- What it does: leads either of two welding wires, 0.8 to 1.6 mm steel, into one common way. The idle wire waits in its own branch.
- Datum: torch axis, x forward.
- Wires arrive from 4 mm bores ending at x −33.8, y ±4.5, each inclined 17° to the axis. They should stay elastic and run straight from about x 18.
- In front, a screwed guide presses back with a 60° conical mouth: 7 mm wide at x 1, narrowing to 4.4 mm.
- Around it: a 15 mm bore from x −24.5 to −1. Behind: a 19 mm bore, where the gas comes round from the slot's ends, back to a floor at x −28 with a slot 8.2 mm high and 18.6 mm wide, back to x −37.
- 20 l/min of shielding gas must pass alongside.
- It wears, and must come out forwards through the 15 mm bore and be cleanable.
- 200 complete guides a year.

A curved 2.4 mm channel can't be drilled, and a closed one can't be polished or cleaned. I split the guide along the plane of the wires into two equal halves, 400 a year. Each is turned, milled to its parting face, and has its channels sunk with a ball mill. O1 tool steel is then hardened and ground against wear.

The channels follow a 250 mm radius, which keeps 1.6 mm wire elastic at 660 MPa. Their mouths are 5.6 mm wide, more than the 4 mm bores before them. From x −9.5 a 3 mm channel takes over. It is wider than the branches and leaves the wedge between them blunt.

Outside, the pair is 14.8 mm round. Two flats 11 mm apart leave about 28 mm² for gas. An 8 mm tongue keys it in the slot, and the 60° nose lets the screwed guide centre it and hold the halves together.

The model, in build123d:

```python
"""Merging insert. One of two equal halves, parted at x = 0 so that the sweeps can be milled, polished and cleaned. Here z is the torch's x, forward, and x is up"""

import math
from build123d import *

SPLAY = 17  # each inlet against the outlet
VERTEX_X = -19
BEND_R = 250  # each wire sweeps from its inlet into the outlet; 1.6 mm steel stays elastic at 660 MPa
BLOCK_FLOOR_X = -28
FUNNEL = 60
MERGE_D, MERGE_X, MERGE_TIP_D, MERGE_AF, MERGE_TONGUE = 14.8, -32, 5, 11, 8  # the gas passes along two flats
MERGE_IN_D, MERGE_OUT_D, MERGE_MEET_X = 2.4, 3, -8
MERGE_MOUTH_D, MERGE_MOUTH_Y, MERGE_FUNNEL_X = 5.6, 3.9, -20
OUTLET_X = 1
OUTLET_SEAT_D = 7
UP = (Align.CENTER, Align.CENTER, Align.MIN)
SIDES = (1, -1)
BEND_X = VERTEX_X + BEND_R * math.tan(math.radians(SPLAY / 2))  # where the sweeps end


def sweep_y(x):
    """How far a wire's sweep lies beside the outlet."""
    return BEND_R - math.sqrt(BEND_R**2 - (BEND_X - x) ** 2)


def funnel_depth(mouth, d, angle=FUNNEL):
    return (mouth - d) / 2 / math.tan(math.radians(angle / 2))


def turned(profile):
    """A body of revolution about z from (diameter, z) points."""
    with BuildPart() as body:
        with BuildSketch(Plane.XZ):
            Polygon(*[(d / 2, z) for d, z in profile], align=None)
        revolve(axis=Axis.Z)
    return body.part


def flats(across, z0, z1):
    """What two flats at +x and -x take away."""
    with BuildPart() as cuts:
        with Locations(*[(side * across, 0, z0) for side in SIDES]):
            Box(across, 4 * across, z1 - z0, align=UP)
    return cuts.part


def merge_profile():
    """z is the product's x."""
    tip = OUTLET_X + funnel_depth(OUTLET_SEAT_D, MERGE_TIP_D)
    return [(MERGE_D - 0.4, MERGE_X), (MERGE_D, MERGE_X + 0.2), (MERGE_D, tip - funnel_depth(MERGE_D, MERGE_TIP_D)), (MERGE_TIP_D, tip)]


def merge_funnel(side, along):
    """Centre and radius of a channel's funnel: along is 0 at its mouth and 1 where it has narrowed to the channel."""
    mouth, throat = Vector(0, side * MERGE_MOUTH_Y, MERGE_X), Vector(0, side * sweep_y(MERGE_FUNNEL_X), MERGE_FUNNEL_X)
    return mouth + (throat - mouth) * along, (MERGE_MOUTH_D + (MERGE_IN_D - MERGE_MOUTH_D) * along) / 2


profile = merge_profile()
tip = profile[-1][1]
with BuildPart() as insert:
    add(turned([(0, MERGE_X), *profile, (0, tip)]))
    add(flats(MERGE_AF, MERGE_X, tip), mode=Mode.SUBTRACT)
    add(flats(MERGE_TONGUE, MERGE_X, BLOCK_FLOOR_X), mode=Mode.SUBTRACT)
    # The common channel is wider than the two that run into it, and leaves the wedge between them blunt
    with BuildSketch(Plane.XZ):
        with Locations((0, MERGE_MEET_X + BEND_R / 2)):
            SlotCenterToCenter(BEND_R, MERGE_OUT_D, rotation=90)
        split(bisect_by=Plane.YZ, keep=Keep.BOTTOM)
    revolve(axis=Axis.Z, mode=Mode.SUBTRACT)
    for side in SIDES:
        with BuildSketch(Plane.XY.offset(BEND_X)):
            Circle(MERGE_IN_D / 2)
        revolve(axis=Axis((0, side * BEND_R, BEND_X), (side, 0, 0)), revolution_arc=SPLAY, mode=Mode.SUBTRACT)
        (start, wide), (end, narrow) = merge_funnel(side, -0.1), merge_funnel(side, 1.2)
        with Locations(Plane(start, x_dir=(-1, 0, 0), z_dir=end - start)):
            Cone(wide, narrow, (end - start).length, align=UP, mode=Mode.SUBTRACT)
    split(bisect_by=Plane.YZ)

result = insert.part
```
